Three rivets at radius 29 hold a belt pulley together: two webs and two bearing retainers, four steel sheets of 1.5 mm each, with 5.2 mm holes. They must fill the holes and keep the stack tight for the pulley's life, under a belt load of up to 550 N at 10,000 rpm.

Room on each side, from the outer sheet's face: the sheet is flat from radius 22.3 to 34. At the front, a dust cap that does not turn hangs 2.6 mm off it; at the rear, the tensioner's arm is 11.5 mm away. The rivets also line up the sheets while the pulley is being stacked. Annual quantity is 450,000, in a wet and salty engine bay.

Cold-headed C10C steel is soft enough to upset without cracking, and heading suits 450,000 a year. The shank is 5 mm, which slides through the 5.2 mm holes, lines up the sheets during stacking and swells to fill them when set. If the rivets alone shared the 550 N belt load, each would see 183 N on 19.6 mm², under 10 MPa. Clamping the stack is therefore the real task.

For that I give it wide, flat heads, 9.5 mm across, one formed beforehand and one upset at assembly over the 6 mm grip. They span radius 24.25 to 33.75, inside the flat. At 1.8 mm high, they pass the standing cap with 0.8 mm to spare.

Bare C10C rusts in salt, and blackening would hold it off but briefly. The rivets are therefore plated with 8 µm of passivated zinc-nickel, which brings the shank to 5.016 mm, still 0.18 mm under its holes. Upsetting cracks the plating, so the heads formed at assembly are the rear ones, where there is room, and each gets a dab of air-drying paint after setting, out over its edge onto the sheet.

The part in OpenSCAD (millimetres):

```openscad
// Rivet, drawn with both heads formed. z = 0 is the middle of the four sheets; their outer faces lie 3 mm either side.

$fn = 96;

SHEET = 1.5;
RIVET_HEAD_D = 9.5;
RIVET_HEAD_H = 1.8;
RIVET_HEAD_FILLET = 0.4;
RIVET_D = 5;  // before the zinc-nickel plating, which adds 0.016
RIVET_GRIP = 4 * SHEET;

grip = RIVET_GRIP / 2;
eps = 0.01;

module head() {
    r = RIVET_HEAD_D / 2;
    f = RIVET_HEAD_FILLET;

    translate([0, 0, grip])
        rotate_extrude()
            hull() {
                square([r, RIVET_HEAD_H - f]);
                square([r - f, RIVET_HEAD_H]);
                translate([r - f, RIVET_HEAD_H - f])
                    circle(r = f);
            }
}

module rivet() {
    union() {
        // the shank runs eps into each head
        cylinder(h = RIVET_GRIP + 2 * eps, d = RIVET_D, center = true);
        head();
        mirror([0, 0, 1])
            head();
    }
}

rivet();
```
